A sewer crawler links its front and rear wheels through a row of gears under a sealed side cover. This gear sits on a wheel axle at the end of the row.

- Neighbouring gear: 35 teeth, module 1, 20° pressure angle, 6 mm wide, 35 mm away; both turn at the same speed.
- Axle: 12 mm, +0.012/0, with a 4 × 4 × 8 mm parallel key. Its 15 mm collar is the datum, x = 0.
- A ball bearing's inner ring, 12 mm bore and about 15.8 mm outside, must be held at x = 8.3 mm.
- Room: pocket of 19 mm radius from x = −0.5 to 6.5 mm; beyond that a 24 mm bore.
- Torque: up to 4.5 N m, both ways, at 57 rpm, in grease.
- 600 a year.

Equal speed at 35 mm centres fixes 35 teeth. With a 6 mm face, the peak tooth force is 4.5 / 0.0175 = 257 N, and the root stress 257 / (6 × 1 × 0.37) = 116 MPa. That is low for 42CrMo4; I harden it against wear, since the gear is shut in for years.

The blank is turned and the teeth are hobbed. Each tooth is 0.08 mm thin, which gives a pair 0.16 mm of backlash.

A 15 mm collar carries on from the toothed part to 8.3 mm, so the gear also spaces the bearing and no loose ring is needed. It passes the 24 mm bore and touches only the inner ring. The keyway reaches 7.8 mm from the axis, more than the collar's 7.5 mm radius, so it slots the collar right through. That is acceptable, because the collar carries only end thrust; the toothed part takes the torque. A 0.3 mm chamfer leads the bore onto the axle.

The part in CadQuery (millimetres):

```python
"""Axle gear. It is drawn along z, which is the brief's x: z = 0 lies on the axle's collar. TRAIN_X and OUTER_BEARING_X count from the crawler's middle."""

from math import acos, cos, degrees, pi, radians, sin, tan
import cadquery as cq

LEAD = 0.3
AXLE_BEARING = (12, 24, 6)
AXLE_COLLAR = 15
TRAIN_M, TRAIN_Z, TRAIN_W = 1, 35, 6  # seven equal gears a side
TRAIN_X = 35.5
OUTER_BEARING_X = 43.8
GEAR_KEY = (4, 8, (TRAIN_X + OUTER_BEARING_X) / 2)  # DIN 6885


def polar(r, angle):
    return r * cos(radians(angle)), r * sin(radians(angle))


def keyway_to(bore, width):
    """How far a hub's keyway reaches from the axis."""
    return bore / 2 + 0.4 * width + 0.2


def backlash(module):
    return 0.08 * module


def flank(module, teeth):
    """Radii and half angles of an involute tooth of 20 degrees: root, start of the flank, middle, tip."""
    pitch, pressure = module * teeth / 2, radians(20)
    base, root, tip = pitch * cos(pressure), pitch - 1.25 * module, pitch + module
    involute = lambda r: tan(acos(min(base / r, 1))) - acos(min(base / r, 1))
    half = lambda r: degrees((pi * module / 2 - backlash(module)) / (2 * pitch) + involute(pitch) - involute(r))
    start = max(base, root + 0.25 * module)
    return [(root, half(start) + degrees(0.2 * module / root))] + [(r, half(r)) for r in (start, (start + tip) / 2 - 0.1 * module, tip)]


def gear(module, teeth):
    """A spur gear's outline, with a tooth on +x."""
    (root, root_half), (start, start_half), (middle, middle_half), (tip, tip_half) = flank(module, teeth)
    step = 360 / teeth
    outline = cq.Workplane("XY").moveTo(*polar(root, -root_half))
    for k in range(teeth):
        angle = k * step
        outline = (
            outline.lineTo(*polar(start, angle - start_half))
            .threePointArc(polar(middle, angle - middle_half), polar(tip, angle - tip_half))
            .threePointArc(polar(tip, angle), polar(tip, angle + tip_half))
            .threePointArc(polar(middle, angle + middle_half), polar(start, angle + start_half))
            .lineTo(*polar(root, angle + root_half))
            .threePointArc(polar(root, angle + step / 2), polar(root, angle + step - root_half))
        )
    return outline.close()


length = OUTER_BEARING_X - TRAIN_X
keyway = cq.Workplane("XY").box(
    keyway_to(AXLE_BEARING[0], GEAR_KEY[0]), GEAR_KEY[0], length, centered=(False, True, False)
)
wheel = (
    gear(TRAIN_M, TRAIN_Z)
    .extrude(TRAIN_W)
    .union(cq.Workplane("XY", origin=(0, 0, TRAIN_W)).circle(AXLE_COLLAR / 2).extrude(length - TRAIN_W))
    .cut(cq.Workplane("XY").circle(AXLE_BEARING[0] / 2).extrude(length))
    .faces("<Z")
    .edges(cq.selectors.NearestToPointSelector((0, 0, 0)))
    .chamfer(LEAD)
    .cut(keyway)
)

result = wheel
```
